A 0.9 kg laser scanner hangs under a horizontal shelf at the side of a moving head, and this plate ties the shelf to the head's carriage. Measure forward from the carriage's flat front face, up from its lower edge, and sideways from the scanner's centre line. The carriage has M5 threads at 146 mm, 16 mm either side, and at 24 mm on the centre line. The shelf is 8 mm thick with its underside at 123 mm; its rear edge stands 20 mm in front of the carriage and has M4 threads 16 mm either side. A bracing plate lies against the right side, 26.5 mm out, with M4 screws 10 mm forward at heights of 36 and 105 mm. The scanner's centre is 110 mm forward. There is room from 27.5 mm left to 35.5 mm right, and up to 160 mm high. The head travels sideways and reverses at about 10 m/s²; 200 are needed a year.

The scanner's weight gives 0.9 x 9.81 x 0.11 = 1 N m at the carriage, so stiffness and true faces matter more than strength. I mill the part from 6061-T6 plate, 53 x 145 mm and 20 mm thick, filling the space between carriage and shelf.

Three M5 screws hold it, two at 146 mm and one at 24 mm. Over that 122 mm the moment is only 8 N of pull. The sideways reversal pulls harder: 0.9 x 10 x 0.11 = 1 N m, held over the upper pair's 32 mm, is about 31 N, still little for an M5. They are counterbored from the front, so the scanner bracket comes off without opening the head.

The shelf's two M4 screws come from behind, sunk 8 mm, because the back must lie flat on the carriage. The thickness also leaves 8 mm of metal on either side of the brace's M4 threads, which are 10 mm deep. The front also has a shallow round recess, 15 mm wide. The part is anodised black.

CAD program (OpenSCAD, mm):

```openscad
// Scanner back. The carriage's front face is y = 12, and forward is -y; the scanner's centre line is x = 107.5; z is the height above the carriage's lower edge.

$fn = 96;
eps = 0.01;

// Rotations that turn +z to each direction
LEFT = [0, -90, 0];
BACK = [-90, 0, 0];
FRONT = [90, 0, 0];

PITCH_M4 = 0.7;
TAP_DRILL_M4 = 3.3;
CLEARANCE_M4 = 4.5;
CLEARANCE_M5 = 5.5;
COUNTERBORE_M4 = 8;
COUNTERBORE_M5 = 9.5;

PLATE_T = 12;
SCANNER_X = [82, 133];
SCANNER_Z = [26, 123];
SCANNER_MID = (SCANNER_X[0] + SCANNER_X[1]) / 2;
MOUNT_X = [81, 134];
MOUNT_FACE = -8;
MOUNT_Z = [14, 159];
MOUNT_T = 8;
MOUNT_SCREWS = [
    [SCANNER_MID - 16, MOUNT_FACE, 146],
    [SCANNER_MID + 16, MOUNT_FACE, 146],
    [SCANNER_MID, MOUNT_FACE, 24]
];
SHELF_SCREWS = [for (side = [-1, 1]) [SCANNER_MID + side * 16, PLATE_T, SCANNER_Z[1] + MOUNT_T / 2]];
STRUT_BACK_SCREWS = [for (z = [36, 105]) [MOUNT_X[1], 2, z]];

thick = PLATE_T - MOUNT_FACE;

module oblong(us, vs, radius) {
    translate([us[0], vs[0]])
        offset(r = radius) offset(delta = -radius)
            square([us[1] - us[0], vs[1] - vs[0]]);
}

module drill(d, points, way, depth) {
    for (p = points)
        translate(p) rotate(way)
            translate([0, 0, -eps]) cylinder(d = d, h = depth + eps);
}

// Blind threads; the tap drill goes on for three pitches.
module tap_m4(points, way, depth) {
    drill(4, points, way, depth);
    drill(TAP_DRILL_M4, points, way, depth + 3 * PITCH_M4);
}

module counterbore(clearance, head, points, way, depth, sink) {
    drill(clearance, points, way, depth + eps);
    drill(head, points, way, sink);
}

module scanner_back() {
    difference() {
        translate([0, PLATE_T, 0]) rotate([90, 0, 0])
            linear_extrude(thick) oblong(MOUNT_X, MOUNT_Z, 2);
        counterbore(CLEARANCE_M5, COUNTERBORE_M5, MOUNT_SCREWS, BACK, thick, 4);
        drill(15, [[SCANNER_MID, MOUNT_FACE, MOUNT_SCREWS[0][2] + 2]], BACK, 2);
        counterbore(CLEARANCE_M4, COUNTERBORE_M4, SHELF_SCREWS, FRONT, thick, 8);
        tap_m4(STRUT_BACK_SCREWS, LEFT, 10);
    }
}

scanner_back();
```
